- Tows the moving end of a cable chain beside a fast carriage.
- Datum: the top front edge of the carriage deck, which may be tapped.
- The chain's end link is 95 mm wide and lies along the travel, its middle 132 mm in front of the edge. Its underside must be 58 mm above the deck. It takes two M6 screws, 44 mm apart across the chain.
- Behind the edge, a sliding gear plate can come as near as 23 mm.
- Two M8 screws are sunk in the deck, in 14 mm counterbores 15 mm behind the edge. Along the travel, the chain's screws lie between them, 39 mm from one and 21 mm from the other.
- Chain and leads weigh about 9 kg. A peak stop at 18 m/s² pulls about 160 N along the travel.
- Two stiffening ribs may be welded underneath.
- 60 a year.

The chain sits higher than the deck and well in front of it, so the bracket is a Z: a heel on the deck, a riser and a shelf. The heel reaches only 22 mm back from the edge, because the gear plate can come to 23 mm. The riser stands 15 mm in front of the edge, and that leaves room for two M6 screws, 60 mm apart, with a clear way down for the key.

The shelf's top is 58 mm up and it runs out to 195 mm, past the chain's outer side. The chain's holes lie 32 mm off the bracket's middle, so that each heel screw stays 23 mm from the nearest sunk screw in the deck, middle to middle.

The pull of 160 N at 144 mm from the heel screws twists them by 23 N m, or about 380 N on each. S235 of 4.76 mm, 95 mm wide, carries that easily. It is cut by laser, bent twice with a 5 mm inner radius, and zinc plated after the ribs are welded in.

CAD program (CadQuery, mm):

```python
"""Tow bracket. x runs along the travel from the bracket's middle, and z up from the deck's top.
The deck's front edge is at y = -105, and the chain lies further toward -y."""

import cadquery as cq

CLEAR = {4: 4.5, 5: 5.5, 6: 6.6, 8: 9, 10: 11, 12: 13.5, 16: 17.5, 20: 22}
STRAP_T, STRAP_R = 4.76, 5  # loaded brackets and their bend radius
TRAY_Y = -237
TOW_X, TOW_W, TOW_H = 152, 95, 58  # bracket that tows the X chain
TOW_HEEL, TOW_RISER, TOW_TIP = -83, -120, -300
TOW_SCREWS = [(-30, -93), (30, -93)]
X_CHAIN = dict(pitch=80, screws=(-22, 22))
X_CHAIN_END = 224  # last pin on the carriage
TOW_CHAIN_HOLES = [(X_CHAIN_END - X_CHAIN["pitch"] / 2 - TOW_X, TRAY_Y + y) for y in X_CHAIN["screws"]]

riser_back = TOW_RISER - STRAP_T / 2
riser_front = TOW_RISER + STRAP_T / 2


def bend(y, z):
    """Selects the edge along x at a corner of the section."""
    return cq.selectors.NearestToPointSelector((0, y, z))


bracket = (
    cq.Workplane("YZ")
    .polyline([
        (TOW_TIP, TOW_H),
        (riser_front, TOW_H),
        (riser_front, STRAP_T),
        (TOW_HEEL, STRAP_T),
        (TOW_HEEL, 0),
        (riser_back, 0),
        (riser_back, TOW_H - STRAP_T),
        (TOW_TIP, TOW_H - STRAP_T),
    ])
    .close()
    .extrude(TOW_W / 2, both=True)
    # inside of the bends
    .edges("|X")
    .edges(bend(riser_front, STRAP_T) + bend(riser_back, TOW_H - STRAP_T))
    .fillet(STRAP_R)
    # outside of the bends
    .edges("|X")
    .edges(bend(riser_front, TOW_H) + bend(riser_back, 0))
    .fillet(STRAP_R + STRAP_T)
)

holes = (
    cq.Workplane("XY")
    .pushPoints(TOW_SCREWS + TOW_CHAIN_HOLES)
    .circle(CLEAR[6] / 2)
    .extrude(TOW_H)
)

result = bracket.cut(holes)
```
